A flat spiral spring lifts the quill of a bench drill when the feed handle is let go. It needs a housing that holds its outer end and lets us set its preload.

Take the feed shaft's axis and the flat face of the head's boss as datum. The strip is 18 mm wide and lies between 1.5 and 19.5 mm from the face. Its coils need 48.5 mm of diameter, and its outer end is a hook that points outward. The shaft turns; its M8 tail ends 34 mm from the face and takes two thin nuts, 4 mm each. A 4 mm pin stands 4 mm out of the face, 26 mm from the axis.

Spring torque is up to about 2 Nm. Workshop dust and oil. 2,000 a year.

I form a round cup from 1.5 mm DC01 sheet, 54 mm outside and 24 mm deep, open toward the head. Inside it is 51 mm wide, enough for the coils, and 22.5 mm deep, enough for the strip. The M8 tail passes an 8.5 mm hole in the floor, and both nuts fit on the 10 mm of thread that is left.

The rim has three notches, 4.2 mm wide and 4.5 mm deep, so that it can sit on the pin and still touch the face. They lie at 60, 180 and 300°, because the hook's slot takes up the rim from about 28 to 39°: in a notch at 30° the pin would meet the hook and keep the rim at least 2 mm off the face. In all three the pin clears the hook, and the outer coil by 0.3 mm or more. To change the preload, the user backs the nuts off, draws the cup past the pin and turns it by a third of a turn. At 2 Nm the pin pushes with 2,000 / 26 = 77 N, little for a 1.5 mm edge.

A slot 5 mm wide runs 20 mm in from the rim, so that the hook slides in with the cup. The inside corner has a 3 mm radius, which suits the sheet. Black paint keeps off rust.

CAD program (FreeCAD, mm):

```python
"""Spring cup."""

import FreeCAD as App
import Part
from FreeCAD import Vector
from math import atan2, copysign, cos, degrees, hypot, radians, sin

CUP_D = 54
CUP_L = 24
CUP_T = 1.5
STRIP_W = 18
COIL_STEP = 0.7
COIL_HALVES = 16
STRIP_BEND = 3.6

ARBOR_D = 16
TAIL = ARBOR_D / 2 + 0.3
FIRST_BEND = 90 + degrees(atan2(STRIP_BEND, TAIL))
SPIRAL = [(FIRST_BEND, STRIP_BEND), *[(180, hypot(TAIL, STRIP_BEND) + STRIP_BEND + k * COIL_STEP) for k in range(COIL_HALVES)], (-90, STRIP_BEND)]
HOOK_L = 2


def spiral_end():
    """The end point and direction of the return spring's middle line."""
    x, y, heading = TAIL, 0, 0
    for angle, radius in SPIRAL:
        side = copysign(radius, angle)
        turned = heading + radians(angle)
        x += side * (sin(turned) - sin(heading))
        y -= side * (cos(turned) - cos(heading))
        heading = turned
    way = Vector(cos(heading), sin(heading), 0)
    return Vector(x, y, 0) + way * HOOK_L, way


HOOK, HOOK_WAY = spiral_end()
NOTCHES, NOTCH_W, NOTCH_DEEP, CUP_HOLE = (300, 60, 180), 4.2, 4.5, 8.5  # the notches keep clear of the hook's slot, at 28 to 39 degrees

OUTER_R, INNER_R = CUP_D / 2, CUP_D / 2 - CUP_T
BEND_IN, BEND_OUT = 3, 3 + CUP_T

Z_AXIS = Vector(0, 0, 1)
bend_centre = Vector(OUTER_R - BEND_OUT, 0, CUP_L - BEND_OUT)
bend_middle = Vector(cos(radians(45)), 0, sin(radians(45)))

p1 = Vector(OUTER_R, 0, 0)
p2 = Vector(OUTER_R, 0, CUP_L - BEND_OUT)
p3 = Vector(OUTER_R - BEND_OUT, 0, CUP_L)
p4 = Vector(CUP_HOLE / 2, 0, CUP_L)
p5 = Vector(CUP_HOLE / 2, 0, CUP_L - CUP_T)
p6 = Vector(INNER_R - BEND_IN, 0, CUP_L - CUP_T)
p7 = Vector(INNER_R, 0, CUP_L - CUP_T - BEND_IN)
p8 = Vector(INNER_R, 0, 0)

profile = Part.Wire([
    Part.LineSegment(p1, p2).toShape(),
    Part.Arc(p2, bend_centre + bend_middle * BEND_OUT, p3).toShape(),
    Part.LineSegment(p3, p4).toShape(),
    Part.LineSegment(p4, p5).toShape(),
    Part.LineSegment(p5, p6).toShape(),
    Part.Arc(p6, bend_centre + bend_middle * BEND_IN, p7).toShape(),
    Part.LineSegment(p7, p8).toShape(),
    Part.LineSegment(p8, p1).toShape(),
])
cup = Part.Face(profile).revolve(Vector(0, 0, 0), Z_AXIS, 360)

# set the spring's preload
notch = Part.makeBox(10, NOTCH_W, NOTCH_DEEP, Vector(20, -NOTCH_W / 2, 0))
for angle in NOTCHES:
    cup = cup.cut(notch.rotated(Vector(0, 0, 0), Z_AXIS, angle))

# takes its hook
hook_slot = Part.makeBox(13, 5, STRIP_W + 2, Vector(-10, -1.5, 0))
hook_slot.Placement = App.Placement(HOOK, App.Rotation(Z_AXIS, degrees(atan2(HOOK_WAY.y, HOOK_WAY.x)))) * hook_slot.Placement
cup = cup.cut(hook_slot)

result = cup
Part.show(result)
```
